Each slot of a small motor's stator needs insulation between iron and copper. There are twelve slots a motor, so 240,000 pieces a year.

Take x along one tooth from the motor's axis. The tooth's flank lies 2 mm off its centreline, from x = 16.3 to 24.7. The slot's back is at x = 24.7 up to y = 5.69, then crosses straight to its mirror image, with 0.5 mm corners. Under the tooth's tip the iron runs from (16.3, 2) to (15.33, 3.07), where the mouth is 2 mm wide. The slot is symmetrical about the line at 15°. The stack is 56 mm long.

The coils are wound in through the mouth and cross the stack's ends 2 mm above the iron. A wedge then shuts the slot and varnish fills what is left. The winding is of class F (155 °C), on a 200 V amplifier. Keep at least 2 mm of surface path from copper to iron at the ends, and leave the copper all the room you can.

Room for copper decides the thickness, so this is a folded film and not a moulding: PET film faced with aramid paper, which suits class F, 0.25 mm thick. At 240,000 a year it is slit to width, fed from a reel, folded and cut off.

The liner follows flank and back and folds in under both tooth tips. Wire passing the mouth therefore meets film at the edges, and the wedge has lips to bear on. Bends of 0.25 mm inside give 0.5 outside, which matches the slot's corners. It stands 0.02 off the iron so that it slides in; the varnish fills that.

The length is 59.9 ± 0.1 mm, 1.95 proud at each end. Over the cut edge and down the outside, the path to the iron is 0.25 + 1.95 = 2.2 mm while the liner lies centred. The crossing coils are 56 + 2 × 2 = 60 mm apart, so the longest liner just fits between them.

It needs that length because it may not lie centred. Until the varnish sets, nothing but the crossing coils stops it lengthwise. A liner of 59.6 mm, 1.8 proud, could slide 0.2 mm to meet them, and its other end would then have 0.25 + 1.6 = 1.85 mm, which is 0.15 short. The shortest liner of this length, slid right over, still stands 59.8 - 56 - 2 = 1.8 mm proud at the other end and keeps 0.25 + 1.8 = 2.05 mm.

The part in build123d (millimetres):

```python
"""Slot liner. A film that lines the slot and is folded under both tooth tips."""

import math
from build123d import *

SLOTS = 12
STACK_L = 56
TOOTH_W = 4
TOOTH_FROM = 16.3
TOOTH_TO = 24.7
SLOT_MOUTH = 2
TIP_R = 15.6
LINER_T = 0.25
LINER_BEND_R = 0.25
LINER_PROUD = 1.95  # slid against the crossing coils, the liner still keeps 2 mm of surface path at its other end
LINER_PLAY = 0.02  # off the iron, so that the liner slides in; the varnish fills it
LINER_INSET = LINER_PLAY + LINER_T
NEEDLE_LANE = 1.8


def tan(degrees):
    return math.tan(math.radians(degrees))


def slot_side():
    """One side of the slot between the tooth on +x and the next: from its mouth under the tooth's tip, along flank and back, to the needle's lane."""
    mouth = Vector(TIP_R, -SLOT_MOUTH / 2).rotate(Axis.Z, 180 / SLOTS)
    return [mouth, Vector(TOOTH_FROM, TOOTH_W / 2), Vector(TOOTH_TO, TOOTH_W / 2), Vector(TOOTH_TO, lane_edge(TOOTH_TO))]


def lane_edge(x):
    return x * tan(180 / SLOTS) - NEEDLE_LANE / 2 / math.cos(math.pi / SLOTS)


def both_sides(side):
    """Corners on one side of a slot, and their mirror images on the other."""
    return [*side, *[Vector(p.X, -p.Y).rotate(Axis.Z, 360 / SLOTS) for p in side[::-1]]]


def liner_path(inset):
    """The slot's outline from one tooth tip to the other, set in from the iron."""
    corners = both_sides(slot_side())
    inward = [(b - a).normalized().rotate(Axis.Z, 90) for a, b in zip(corners, corners[1:])]
    return [p + (m + n) * (inset / (1 + m.dot(n))) for p, m, n in zip(corners, [inward[0], *inward], [*inward, inward[-1]])]


with BuildPart() as part:
    with BuildSketch():
        with BuildLine():
            outer, inner = liner_path(LINER_PLAY), liner_path(LINER_INSET)
            FilletPolyline(*outer, radius=LINER_BEND_R + LINER_T)
            FilletPolyline(*inner, radius=LINER_BEND_R)
            Line(outer[0], inner[0])
            Line(outer[-1], inner[-1])
        make_face()
    extrude(amount=STACK_L + 2 * LINER_PROUD, dir=(0, 0, 1))

result = part.part
```
